Behind a fibre ferrule in an optical port, this part keeps two guide pins from being pushed out and passes the mating plug's thrust of 11.8 N from the ferrule to the plastic holder round it. Measured in mm from the centre of the ferrule's rear face, the pins stand at ±2.3 across and are necked to 0.4 diameter over the first 0.35, and a fibre ribbon 3.1 x 0.3, already in place, leaves through the middle. The holder has a window 6.5 wide in its roof and floor, open 0.45 behind the ferrule; roof and floor begin 1.54 above and below the centre and end at 2.4, and the part goes in from above. Epoxy then holds it in the holder and fills the play behind it. Yearly need: 200,000.

It must slip over ribbon and necks from above, so it is a flat plate with three slots open below. Stainless 304 strip, 0.3 thick, fits the 0.35 necks, and one blanking stroke makes it.

The plate is 6.4 wide and 4.8 high, so it crosses the holder's bore and reaches about 0.8 into both roof and floor. The pin slots are 0.45 wide, which passes the neck but not the full pin. The ribbon's slot is 3.4 wide, 0.15 clear each side.

Between ribbon and pin a web of 0.375 remains, just over the 1.2 thicknesses that blanking asks for. The outer legs are 0.675 wide and carry the thrust into the floor: half of 11.8 N on about 1.1 mm² is 5.4 MPa, which filled plastic bears. The upper edge bears over the full width.

The model, in CadQuery:

```python
"""Pin keeper. It holds the pins, and passes the plug's thrust from the ferrule to the receptacle"""

import cadquery as cq

PIN_PITCH = 4.6
PIN_NECK = 0.4
KEEPER_W, KEEPER_H, KEEPER_T = 6.4, 4.8, 0.3
RIBBON_W = 3.1


def rounded(points, thickness):
    """A plate through (x, y, corner radius)."""
    plate = cq.Workplane("XY").polyline([p[:2] for p in points]).close().extrude(thickness)
    for x, y, r in points:
        plate = plate.edges(cq.selectors.NearestToPointSelector((x, y, thickness / 2))).fillet(r)
    return plate


def keeper_outline():
    """A plate with three slots from below, for the ribbon and the pins' necks"""
    pin, slot, ribbon, low = PIN_PITCH / 2, PIN_NECK / 2 + 0.025, RIBBON_W / 2 + 0.15, -KEEPER_H / 2
    half = [(ribbon, 0.4, 0.2), (ribbon, -0.8, 0.15), (pin - slot, -0.8, 0.15), (pin - slot, slot, 0.2), (pin + slot, slot, 0.2),
            (pin + slot, low, 0.3), (KEEPER_W / 2, low, 0.3), (KEEPER_W / 2, -low, 0.5)]
    return half + [(-x, y, r) for x, y, r in reversed(half)]


result = rounded(keeper_outline(), KEEPER_T)
```
